Design the cover under which a servo motor's power lead turns from the motor's inside to run forward along its body.

Datum: the bracket's front edge, x aft, heights from its flat pad. Two M2.5 threads, 3.7 mm deep, lie at x = 3.8, ±9.7 across. Four cores of 1.7 mm come up through a 12 × 7 window centred at x = 11.5. The lead is 7 mm thick, sealed by a rubber bush, and carries a crimped ring 9.2 across and 2.5 long that must hold against pull. The gasket is 1 mm thick and should be squeezed to 0.8.

There is room up to 17 mm above the pad and back to x = 19. The pad itself is 30 mm wide at its rear, where its corners are rounded to a radius of 4.2 mm, and ends at x = 17.3. Ahead of the bracket the stator lies lower, and the hood may overhang it. IP65, warm, 50,000 a year.

The cores need height to turn and the lead needs length to be gripped, so the hood is 19 mm long and starts 2.5 mm ahead of the bracket. I mould it in glass-filled PBT with 1.4 mm walls, 0.97 round the screw pockets; every wall is drafted, and the lead's arch is open at the foot, so no slide is needed.

The lead passes two arches of 8.6 mm, one in the front wall and one in an inner bulkhead. Between them the bush is shut in. The 9.2 mm ring cannot follow through the bulkhead and takes the pull. The bulkhead joins the two screw towers and stands over the pad, which closes the pressed line on solid metal.

Under each screw a 5 mm stop reaches 0.8 mm down to the pad, so tightening cannot crush the gasket. Heads sink into side pockets with floors 4.2 mm above the foot, which is 5 mm above the pad. The roof is 11.5 mm above the foot and slopes to the sides and rear.

The model, in CadQuery:

```python
"""Power hood.

x runs aft from the foot of the front wall, 2.5 ahead of the bracket's front edge; z runs up from the foot, 0.8 above the pad.
"""

from math import copysign, degrees, radians, tan
import cadquery as cq

DRAFT = 1
MOULD_FILLET = 0.35
CLEAR = {2: 2.4, 2.5: 2.9, 3: 3.4}
HOOD_PAD_X = 30.3
HOOD_L = 19
HOOD_W = 29
HOOD_H = 11.5
HOOD_DRAFT = 3
HOOD_RIDGE_W, HOOD_RIDGE_L, HOOD_EAVES, HOOD_CORNERS = 14, 10.5, 6.3, (1.8, 3.5)
HOOD_EDGE, HOOD_HIP, HOOD_BROW, HOOD_POCKET_EDGE = 1.4, 4, 7, 0.4
HOOD_SCREW_X, HOOD_SCREW_Y, HOOD_POCKET_W, HOOD_FLOOR = 6.3, 9.7, 5.8, 4.2
HOOD_WALL = 1.4
HOOD_TOWER = 0.9
HOOD_STOP_D = 5
HOOD_GASKET_T = 1
HOOD_GASKET_SQUEEZE = 0.2
HOOD_X = HOOD_PAD_X + HOOD_GASKET_T - HOOD_GASKET_SQUEEZE
BULKHEAD_X = 3.9  # the inner wall, which stands over the pad
GRIP_W = 8.6
GRIP_H = 4.8
GRIP_L = BULKHEAD_X + HOOD_WALL


def lean(height, angle):
    return height * tan(radians(angle))


HOOD_HOLES = [(HOOD_SCREW_X, HOOD_SCREW_Y), (HOOD_SCREW_X, -HOOD_SCREW_Y)]


def creases(part):
    """The edges at which two faces meet at an angle."""
    body = part.val()

    def sharp(edge):
        middle = edge.positionAt(0.5)
        normals = [face.normalAt(middle) for face in edge.ancestors(body, "Face").Faces()]
        return degrees(normals[0].getAngle(normals[-1])) > 2

    return part.edges().filter(sharp)


def notches(start, end, width):
    """Round-ended pockets for the screw heads, running out to the sides and widening upward."""
    return (
        cq.Workplane("XY", origin=(0, 0, start))
        .pushPoints([(x, y + copysign(width, y)) for x, y in HOOD_HOLES])
        .slot2D(3 * width, width, 90)
        .extrude(end - start, taper=-DRAFT)
    )


def hood_plan(grow):
    front, aft = (max(radius + grow, HOOD_EDGE) for radius in HOOD_CORNERS)
    return (
        cq.Sketch()
        .rect(HOOD_L + 2 * grow, HOOD_W + 2 * grow)
        .vertices("<X").fillet(front)
        .reset()
        .vertices(">X").fillet(aft)
        .reset()
    )


def hood_form(inset):
    """The hood's outside, or its room: a flat ridge that slopes to both sides and aft."""
    half, ridge, top = HOOD_W / 2, HOOD_RIDGE_W / 2, HOOD_H - inset
    fall = HOOD_H - HOOD_EAVES

    # The slopes to both sides, carried up to a peak
    slope = fall / (half - ridge)
    peak = top + slope * (ridge - inset / 3)
    side = half + 1
    gable = (
        cq.Workplane("YZ", origin=(-1, 0, 0))
        .polyline([(-side, -1), (side, -1), (side, peak - slope * side), (0, peak), (-side, peak - slope * side)])
        .close()
        .extrude(HOOD_L + 2)
    )

    # The flat ridge and the slope aft
    knee = HOOD_RIDGE_L - inset / 3
    profile = (
        cq.Workplane("XZ")
        .polyline([
            (-1, -1),
            (HOOD_L + 1, -1),
            (HOOD_L + 1, top - fall * (HOOD_L + 1 - knee) / (HOOD_L - HOOD_RIDGE_L)),
            (knee, top),
            (-1, top),
        ])
        .close()
        .extrude(side, both=True)
        .edges(cq.selectors.NearestToPointSelector((knee, 0, top)))
        .fillet(HOOD_BROW - inset)
    )

    form = (
        cq.Workplane("XY", origin=(HOOD_L / 2, 0, 0))
        .placeSketch(hood_plan(-inset))
        .extrude(HOOD_H + 1, taper=HOOD_DRAFT)
        .intersect(gable)
        .intersect(profile)
    )
    if not inset:
        form = (
            creases(form)
            .filter(lambda e: e.positionAt(0.5).x > HOOD_CORNERS[0] and e.positionAt(0.5).z > HOOD_EAVES + HOOD_EDGE)
            .fillet(HOOD_HIP)
        )
    return (
        creases(form)
        .filter(lambda e: min(v.Z for v in e.Vertices()) > 1)
        .fillet(MOULD_FILLET if inset else HOOD_EDGE)
    )


def arch(width, height, length):
    """A round-topped passage for the power lead."""
    foot = width / 2 + lean(GRIP_H, DRAFT)
    return (
        cq.Workplane("YZ", origin=(-1, 0, 0))
        .moveTo(width / 2, GRIP_H)
        .threePointArc((0, GRIP_H + width / 2), (-width / 2, GRIP_H))
        .lineTo(-foot, GRIP_H - height)
        .lineTo(foot, GRIP_H - height)
        .close()
        .extrude(length)
    )


def hood_room():
    towers = notches(0, HOOD_H, HOOD_POCKET_W + 2 * HOOD_TOWER)
    # A bulkhead from tower to tower closes the sealing line on the pad
    spread = lean(HOOD_H, DRAFT / 2)
    bulkhead = (
        cq.Workplane("XZ")
        .polyline([
            (BULKHEAD_X, 0),
            (BULKHEAD_X + HOOD_WALL, 0),
            (BULKHEAD_X + HOOD_WALL + spread, HOOD_H),
            (BULKHEAD_X - spread, HOOD_H),
        ])
        .close()
        .extrude(HOOD_SCREW_Y, both=True)
    )
    return hood_form(HOOD_WALL).cut(towers).cut(bulkhead)


hood = hood_form(0).cut(notches(HOOD_FLOOR, HOOD_H + 1, HOOD_POCKET_W))
hood = (
    creases(hood)
    .filter(lambda e: e.positionAt(0.5).z > HOOD_FLOOR + 0.1)
    .fillet(HOOD_POCKET_EDGE)
)
hood = hood.cut(hood_room()).cut(arch(GRIP_W, GRIP_H, GRIP_L + 2))

# Stops that pass the gasket, so that the screws clamp on the pad
stop_h = HOOD_X - HOOD_PAD_X
bore_h = HOOD_FLOOR + stop_h
for x, y in HOOD_HOLES:
    foot = cq.Vector(x, y, -stop_h)
    up = cq.Vector(0, 0, 1)
    stop = cq.Solid.makeCone(HOOD_STOP_D / 2 - lean(stop_h, DRAFT), HOOD_STOP_D / 2, stop_h, foot, up)
    bore = cq.Solid.makeCone(CLEAR[2.5] / 2, CLEAR[2.5] / 2 + lean(bore_h, DRAFT), bore_h, foot, up)
    hood = hood.union(stop).cut(bore)

result = hood
```
